This is a small robot's forearm. At the elbow it hangs under a reducer's output flange, 45 mm across, with eight M6 threads 9 mm deep on a 32 mm circle, a 14 mm centring bush that enters the link by 4 mm and a 3 mm clocking pin 19 mm out. At 220 mm from there it holds the wrist's reducer, whose 56 mm body passes down through it and whose 73 mm flange rests on top, held by six M4 screws from below on a 65 mm circle and clocked by a 2.5 mm pin on the same circle, 15 degrees on from a screw. A 13 mm cable bundle rises through the forearm on its centre line, about 80 mm from the elbow, to a stay 130 mm from the elbow, which needs two M4 threads 16 mm apart, 36 mm off that line. On the same side, a clip for the wrist's cables needs two M3 threads 9 mm apart in the forearm's edge, 206 mm from the elbow and 5 mm above the underside. To set each joint straight, a 4 mm pin is put in from below: right through the forearm 42 mm from the elbow's axis at 45 degrees, and 6 mm into it 35 mm from the wrist's axis at 120 degrees, both counted from the direction elbow to wrist, toward the stay's side. Bending at the elbow is 25 N m in use and up to 50 N m in a power cut. Mass here slows the whole arm. Yearly need: 200.

Low mass and two true seats decide this piece. I mill it from 15 mm 6061-T6 plate as a slot shape 84 mm wide, which leaves 14 mm round the wrist reducer's bore.

A window 138 x 60 mm lets the cables through and takes out 0.32 kg. It leaves two bars, each 12 mm wide. Together they have 2 × 12 × 15² / 6 = 900 mm³, so even the full 50 N m gives only 56 MPa. The window's corners have a 20 mm radius. The stay's threads sit in the middle of one bar.

At the elbow the M6 heads are sunk 7 mm, which leaves 8 mm of plate under them, and M6 x 16 screws then reach 8 mm into the flange. The bush's seat and the reducer's bore are cut in one set-up, so the distance between the joints depends on the machine and not on a second clamping.

CAD program (FreeCAD, mm):

```python
"""Link two."""

import math

import FreeCAD as App
import Part
from FreeCAD import Vector

PITCH = {3: 0.5, 4: 0.7, 5: 0.8, 6: 1.0}
CLEAR = {3: 3.4, 4: 4.5, 5: 5.5, 6: 6.6}
COUNTERBORE = {3: (6.0, 4.0), 4: (7.5, 4.5), 5: (9.0, 5.5), 6: (10.5, 7.0)}  # diameter, depth
DRILL_POINT = 140
EDGE = 0.4  # broken edges
LEAD_IN = 0.5  # mouths of bores
SIZE_20 = dict(out_ring=32, out_n=8, out_m=6, centre=14, pin_circle=38, zero_pin=(42, 45))
SIZE_14 = dict(body=56, ring=65, m=4, zero_pin=(35, 120))
RING_N = 6  # screws from the link, and as many between them from the adapter
HOUSING_PIN_TURN = 90 / RING_N  # midway between two of them
WRIST_CLOCK = 30  # the wrist's reducer stands turned by half a pitch
BUSH_SUNK = 4
CLOCK_PIN = dict(press=(3, 3))  # ISO 2338; it clocks the link on the elbow reducer's output
DIAMOND_PIN = dict(shank=(2.5, 4))  # diameter, length
ZERO_D, ZERO_DEPTH = 4, 6  # H7 holes at zero_pin (radius, angle) line up when a joint is straight, for a pin put in from below
LINK_2 = 220
LINK_2_T = 15
LINK_2_W = 84
WINDOW_FROM, WINDOW_TO, WINDOW_W, WINDOW_R = 37, 175, 60, 20
LINK_2_SPARE, LINK_2_SPARE_D = (183, -32), 6.5
WRIST_T = 10
SLEEVE_D = 13
SADDLE = dict(wall=1.5)
STAY = dict(tap=8)
ELBOW_STAY = dict(x=130, holes=[(-28, y) for y in (-8, 8)])  # the elbow's loop rises gently through this link's window
ELBOW_STAY_Y = SLEEVE_D / 2 + SADDLE["wall"]  # the loop lies on the links' centre lines
LINK_2_STAY_HOLES = [(ELBOW_STAY["x"] + v, ELBOW_STAY_Y - u) for u, v in ELBOW_STAY["holes"]]
CLIP = dict(arm=WRIST_T, screws=(-4.5, 4.5), tap=7)
LINK_CLIP = dict(at=206)  # on this link's +y edge


def circle_of(d, n, start=0.0):
    """n places on a circle."""
    return [(d / 2 * math.cos(math.radians(start + 360 * k / n)), d / 2 * math.sin(math.radians(start + 360 * k / n))) for k in range(n)]


def link_ring(unit, turn=0.0):
    return circle_of(unit["ring"], RING_N, turn)


def output_ring(unit):
    return circle_of(unit["out_ring"], unit["out_n"], 180 / unit["out_n"])


def housing_pin(unit, x=0.0, turn=0.0):
    return [(x + u, v) for u, v in circle_of(unit["ring"], 1, turn + HOUSING_PIN_TURN)]


def output_pins(unit):
    return circle_of(unit["pin_circle"], 2)


def zero_hole(unit, x=0.0):
    return [(x + u, v) for u, v in circle_of(2 * unit["zero_pin"][0], 1, unit["zero_pin"][1])]


def facing(origin, way):
    """A place whose z points along way: holes go in, and screws point, against it."""
    return App.Placement(Vector(*origin), App.Rotation(Vector(0, 0, 1), Vector(*way)))


def on(z, points):
    """Places on an upper face."""
    return [App.Placement(Vector(x, y, z), App.Rotation()) for x, y in points]


def under(z, points):
    """Places on a lower face."""
    return [App.Placement(Vector(x, y, z), App.Rotation(Vector(1, 0, 0), 180)) for x, y in points]


def at(places, tool):
    """A copy of the tool at each place."""
    return [tool.transformed(place.toMatrix()) for place in places]


def revolved(profile):
    """A profile of (radius, z) turned about z."""
    points = [Vector(r, 0, z) for r, z in profile]
    face = Part.Face(Part.makePolygon(points + points[:1]))
    return face.revolve(Vector(0, 0, 0), Vector(0, 0, 1), 360)


def drill_end(d, depth):
    return [(d / 2, -depth), (0, -depth - d / 2 / math.tan(math.radians(DRILL_POINT / 2)))]


def tapped(m, depth):
    """A blind thread, drilled three pitches deeper."""
    core = m - PITCH[m]
    return revolved([(0, 0), (m / 2, 0), (m / 2, -depth), (core / 2, -depth), *drill_end(core, depth + 3 * PITCH[m])])


def reamed(d, depth):
    """A blind H7 dowel hole, drilled 0.2 under and 1 deeper."""
    return revolved([(0, 0), (d / 2, 0), (d / 2, -depth), (d / 2 - 0.1, -depth), *drill_end(d - 0.2, depth + 1)])


def drilled(d, depth):
    return Part.makeCylinder(d / 2, depth, Vector(0, 0, -depth))


def bored(d, depth):
    """An H7 seat with its lead-in."""
    return revolved([(0, 0), (d / 2 + LEAD_IN, 0), (d / 2, -LEAD_IN), (d / 2, -depth), (0, -depth)])


def counterbored(m, depth):
    d, sunk = COUNTERBORE[m]
    return revolved([(0, 0), (d / 2, 0), (d / 2, -sunk), (CLEAR[m] / 2, -sunk), (CLEAR[m] / 2, -depth), (0, -depth)])


def rims(part):
    """The edges of the top and bottom faces."""
    return [e for e in part.Edges if e.BoundBox.ZLength < 0.01]


def output_seat(unit, t):
    """Where a reducer's output is bolted onto a plate: the bush's seat and the clocking pin above, the screws and the zero pin from below."""
    return [
        *at(on(t, [(0, 0)]), bored(unit["centre"], BUSH_SUNK)),
        *at(on(t, output_pins(unit)[:1]), reamed(*CLOCK_PIN["press"])),
        *at(on(t, zero_hole(unit)), drilled(ZERO_D, t)),  # reamed H7
        *at(under(0, output_ring(unit)), counterbored(unit["out_m"], t)),
    ]


def housing_seat(unit, t, x=0.0, turn=0.0):
    """Where a reducer's housing stands in a plate."""
    return [
        *at(on(t, [(x, 0)]), bored(unit["body"], t)),
        *at(on(t, housing_pin(unit, x, turn)), reamed(*DIAMOND_PIN["shank"])),
        *at(under(0, [(x + u, v) for u, v in link_ring(unit, turn)]), counterbored(unit["m"], t)),
    ]


r = LINK_2_W / 2
outline = Part.Wire([
    Part.LineSegment(Vector(0, -r, 0), Vector(LINK_2, -r, 0)).toShape(),
    Part.Arc(Vector(LINK_2, -r, 0), Vector(LINK_2 + r, 0, 0), Vector(LINK_2, r, 0)).toShape(),
    Part.LineSegment(Vector(LINK_2, r, 0), Vector(0, r, 0)).toShape(),
    Part.Arc(Vector(0, r, 0), Vector(-r, 0, 0), Vector(0, -r, 0)).toShape(),
])
link = Part.Face(outline).extrude(Vector(0, 0, LINK_2_T))

window = Part.makeBox(WINDOW_TO - WINDOW_FROM, WINDOW_W, LINK_2_T, Vector(WINDOW_FROM, -WINDOW_W / 2, 0))
window = window.makeFillet(WINDOW_R, [e for e in window.Edges if e.BoundBox.ZLength > 1])
link = link.cut(window)
link = link.makeChamfer(EDGE, rims(link))

holes = [
    *output_seat(SIZE_20, LINK_2_T),
    *housing_seat(SIZE_14, LINK_2_T, LINK_2, WRIST_CLOCK),
    *at(on(LINK_2_T, [LINK_2_SPARE]), drilled(LINK_2_SPARE_D, LINK_2_T)),
    *at(under(0, zero_hole(SIZE_14, LINK_2)), reamed(ZERO_D, ZERO_DEPTH)),
    *at(on(LINK_2_T, LINK_2_STAY_HOLES), tapped(4, STAY["tap"])),
    *at([facing((LINK_CLIP["at"] + x, LINK_2_W / 2, CLIP["arm"] / 2), (0, 1, 0)) for x in CLIP["screws"]], tapped(3, CLIP["tap"])),
]
link = link.cut(holes)

result = link
Part.show(result)
```
